Users of a charging robot meet one panel: screen, card reader and three controls. Design the plate that holds them. The datum is the console's middle, x across, z up.

- Console opening behind: 256 x 324, centred at z 100. The plate must cover its edge all round.
- Fixing points in the console: x ±141, z -40 and 262. No screw heads may show.
- Touch screen: cut-out 215 x 152, 0.76 kg.
- Card reader: face 70 x 48, standing 1.5 proud of its flange, to lie flush; its flange behind is 78 x 60.
- Power and key switches: holes of 22.3, the larger knob plate 50 across.
- Emergency stop: thread M56, rim 64 across, hexagon nut behind 61 across flats. It needs free room for a hand, and is struck with up to 200 N.
- Outdoors, rain on the face; 200 a year.

The card reader sets the thickness: 1.5 mm sheet brings its face flush. I choose painted DC01 steel, laser cut flat, because it is three times as stiff as aluminium of that thickness and takes pressed studs. Four studs are pressed in from the front before painting and reach the fixing points behind. Their heads lie flush under the paint, so no screw head shows, at most a faint ring.

The plate is 306 x 380 with corners of 12, centred at z 122. It laps the opening by 25 at the sides, 50 above and 6 below. A bead of sealant under the lap keeps the rain out, and the card reader's flange is glued to the sheet all round.

The screen sits highest, at z 164, where it is easiest to read. The reader is below it at x 88, with 31 mm of sheet between the two cut-outs.

The three controls share a row at z -25. The stop button is in the middle and the switches are 93 to either side, which leaves 36 mm between its rim and the larger knob plate. Its hole of 56.5 keeps nearly 15 mm of sheet to the lower edge, which rests on the console when the button is struck. Its nut sets the height of the row. It is 70.4 across corners, so a corner pointing down reaches 35.2 below the hole's centre, and the console's opening ends 37 below it: the nut clears by 1.8 mm at whatever angle it comes tight. With the row 4 mm lower, that corner would foul the console by 2 mm and hold the plate off.

CAD program (FreeCAD, mm):

```python
"""Fascia. It lies flat: x is across, y is the brief's z, and the face that users see is at z = 1.5."""

import math
import FreeCAD as App
import Part
from FreeCAD import Vector

SIDES = (1, -1)
SKIN = 1.5
EDGE_BREAK, FASTENER_HOLE = 0.3, 10  # of the cut edges that a hand meets; holes up to this size stay square for their studs
FASCIA_SIZE = (306, 380)
FASCIA_Z = 122
FASCIA_STUDS = [(a * 141, z) for a in SIDES for z in (-40, 262)]
SCREEN_Z = 164
SCREEN_HOLE = (215, 152)
SWITCH_Z, SWITCH_X, SWITCH_HOLE, STOP_HOLE = -25, 93, 22.3, 56  # at this height the stop button's nut clears the console's opening at any angle
READER_XZ, READER_SIZE = (88, 32), (70, 48)


def rounded_plate(x, y, width, height, radius):
    """A plate as thick as the skin, centred on x, y, with rounded corners."""
    plate = Part.makeBox(width, height, SKIN, Vector(x - width / 2, y - height / 2, 0))
    corners = [e for e in plate.Edges if e.BoundBox.ZLength > SKIN / 2]
    return plate.makeFillet(radius, corners)


def hole(x, y, radius):
    """The cutter for a round hole through the skin."""
    return Part.makeCylinder(radius, SKIN + 2, Vector(x, y, -1))


def break_edges(sheet, t, edge):
    """Chamfers the cut edges of a sheet on both faces; with an edge of 0 it stays as cut."""
    if not edge:
        return sheet
    lines = []
    for line in sheet.Edges:
        closed = len(line.Vertexes) == 1
        if line.Length > (math.pi * FASTENER_HOLE if closed else t) + 0.01:
            lines.append(line)
    return sheet.makeChamfer(edge, lines)


edge = EDGE_BREAK

fascia = rounded_plate(0, FASCIA_Z, *FASCIA_SIZE, 12)
cutters = [
    rounded_plate(0, SCREEN_Z, *SCREEN_HOLE, 2),
    rounded_plate(*READER_XZ, READER_SIZE[0] + 1, READER_SIZE[1] + 1, 8),
]
cutters += [hole(s * SWITCH_X, SWITCH_Z, SWITCH_HOLE / 2) for s in SIDES]
cutters.append(hole(0, SWITCH_Z, (STOP_HOLE + 0.5) / 2))
cutters += [hole(x, z, 4 / 2) for x, z in FASCIA_STUDS]
fascia = fascia.cut(cutters).removeSplitter()
fascia = break_edges(fascia, SKIN, edge)

result = fascia
Part.show(result)
```
